The walls of our square vacuum chamber are 3 mm stainless steel and would cave in unaided. Design the rib that holds them. Four make a closed band round the chamber, and there are two bands.

The chamber is 311 mm square outside. The bands' centres lie 141 mm behind the front rim, then 160 mm apart, with 140 mm left to the back plate. Heat-spreading plates come within 24 mm of a band's centre. Insulation slabs lie on the ribs from outside; between slab and wall, heaters with their braces and studs need 21 mm.

Each rib carries the atmosphere on about 150 mm of wall: 15 N per mm of its length, over a 305 mm span. The wall reaches 270 °C. The ribs can be welded to the wall from outside, and the floor ribs also take four support legs. Quantity: 3,200 a year.

A flat bar on edge would be stiff but would give the insulation little to lie on. A channel with its open side to the wall does better: welded on, it closes into a box with the wall as its fourth side.

It is 40 mm wide and 25 mm high, in 3 mm 304, which welds to the chamber and grows with it. With ends taken as hinged, the moment is 15.2 × 305² / 8 = 177 N m. The box has a section modulus of about 3,070 mm³, so it sees 58 MPa. The channel alone would see nearly 200 MPa, above hot yield, so the welds along both legs matter.

The height clears the 21 mm of heating parts by 4 mm. The width keeps 4 mm from the heat-spreading plates.

Each piece is 336 mm long: the chamber's 311 mm plus one rib height. It runs on over the end of the next, so four identical pieces close the band without mitres. Laser and brake make it in two bends.

The model, in build123d:

```python
"""Stiffener."""

from build123d import *

HALF = 152.5
WALL = 3
OUTER = HALF + WALL
BAND_W = 40
BAND_H = 25


def channel(width, height, t):
    """Centre line of a U with these outside sizes."""
    x = (width - t) / 2
    return [(-x, height), (-x, t / 2), (x, t / 2), (x, height)]


plane = Plane.XZ
points = [(x, -z) for x, z in channel(BAND_W, BAND_H, WALL)]
t = WALL
length = 2 * OUTER + BAND_H

here, *corners = map(Vector, points)
with BuildPart() as strip:
    with BuildSketch(plane):
        with BuildLine():
            for corner, onward in zip(corners, corners[1:]):
                start, end = (corner + (p - corner).normalized() * 1.5 * t for p in (here, onward))
                TangentArc(start, end, tangent=Line(here, start) % 1)
                here = end
            Line(here, corners[-1])
        trace(line_width=t)
    extrude(amount=length / 2, both=True)

result = strip.part
```
